Seven loose balls have to stay evenly spaced between two bearing rings; if they gather on one side, the bearing falls apart. Please design the piece that spaces them. It goes in from the open end after the balls are in place, and must hold itself there.

Heights count from the plane of the ball centres, positive towards the open end. The balls are 3.175 mm on a 12.3 mm circle. The inner ring is 10.4 mm across, the outer ring's bore 14.2 mm; touch neither. A shield closes the end: its underside is at +2.75 mm from 13.7 mm diameter outwards, and rises inwards to +3.2 mm at 13 mm. Keep 0.2 mm from it, float included. Stay above −1.85 mm, the bearing's mid-plane.

It circles at up to about 2,300 rpm in lithium grease, −10 to 100 °C, and carries only the balls' nudging. Yearly need: 400,000.

A crown with springing claws can be pushed over the balls from one side and needs no second half or rivets. Glass-filled polyamide, PA6-GF30, gives the spring and suits grease and 100 °C; at this volume it is injection moulded.

The pockets are spheres of 3.3 mm, so the balls themselves guide the cage. Each mouth is 3.02 mm wide, 0.16 mm less than a ball. Reliefs 0.8 mm wide between the claws give them room to spring. The back is 0.8 mm thick behind pockets and reliefs alike, so it bends with the claws.

A wall of 1.3 mm leaves 0.3 mm to each ring. The cage can float 0.18 mm outwards before its mouths catch the balls, so a 0.3 mm chamfer on the outer back edge keeps it clear of the shield.

The sides have 1° of draft. The gate sits in a recess 0.15 mm deep, so its stub does not stand proud.

The part in build123d (millimetres):

```python
"""Cage."""

from math import radians, sqrt, tan
from build123d import *

BALLS = 7
PITCH_D = 12.3
CAGE_WALL = 1.3
CAGE_BACK = 0.8  # behind pockets and reliefs alike, so that it bends with the claws
CAGE_CHAMFER = 0.3  # clears the shield's channel when the cage floats outward on its balls
POCKET_D = 3.3
MOUTH_W = 3.02  # narrower than a ball
RELIEF_W = 0.8  # between two claws
RELIEF_R = 0.39
DRAFT = 1
GATE_ANGLE = 90  # a quarter pitch off a pocket, so that the fronts meet in the root of a claw
GATE_RECESS_W, GATE_RECESS_H = 1, 0.15  # sinks the gate's vestige in the back
RELIEF_Z = POCKET_D / 2
CAGE_TOP = RELIEF_Z + CAGE_BACK
PARTING_Z = CAGE_TOP - CAGE_CHAMFER
CLAW_Z = sqrt(POCKET_D**2 - MOUTH_W**2) / 2

inside, outside = (PITCH_D - CAGE_WALL) / 2, (PITCH_D + CAGE_WALL) / 2
lean = (PARTING_Z + CLAW_Z) * tan(radians(DRAFT))
spread = (RELIEF_Z + CLAW_Z) * tan(radians(DRAFT))
with BuildPart() as relief:
    with BuildSketch(Plane.YZ) as notch:
        Polygon((-RELIEF_W / 2 - spread, -CLAW_Z), (RELIEF_W / 2 + spread, -CLAW_Z),
                (RELIEF_W / 2, RELIEF_Z), (-RELIEF_W / 2, RELIEF_Z), align=None)
        fillet(notch.vertices().group_by(Axis.Y)[-1], RELIEF_R)
    extrude(amount=CAGE_WALL, both=True)
with BuildPart() as cage:
    with BuildSketch(Plane.XZ):
        Polygon((inside + lean, -CLAW_Z), (outside - lean, -CLAW_Z), (outside, PARTING_Z), (outside - CAGE_CHAMFER, CAGE_TOP),
                (inside + CAGE_CHAMFER * tan(radians(DRAFT)), CAGE_TOP), (inside, PARTING_Z), align=None)
    revolve(axis=Axis.Z)
    with PolarLocations(PITCH_D / 2, BALLS):
        Sphere(POCKET_D / 2, rotation=(0, 90, 0), mode=Mode.SUBTRACT)
    with PolarLocations(PITCH_D / 2, BALLS, start_angle=180 / BALLS):
        add(relief.part, mode=Mode.SUBTRACT)
    with Locations((0, 0, CAGE_TOP)), PolarLocations(PITCH_D / 2, 1, start_angle=GATE_ANGLE):
        Box(2 * CAGE_WALL, GATE_RECESS_W, 2 * GATE_RECESS_H, mode=Mode.SUBTRACT)

result = cage.part
```
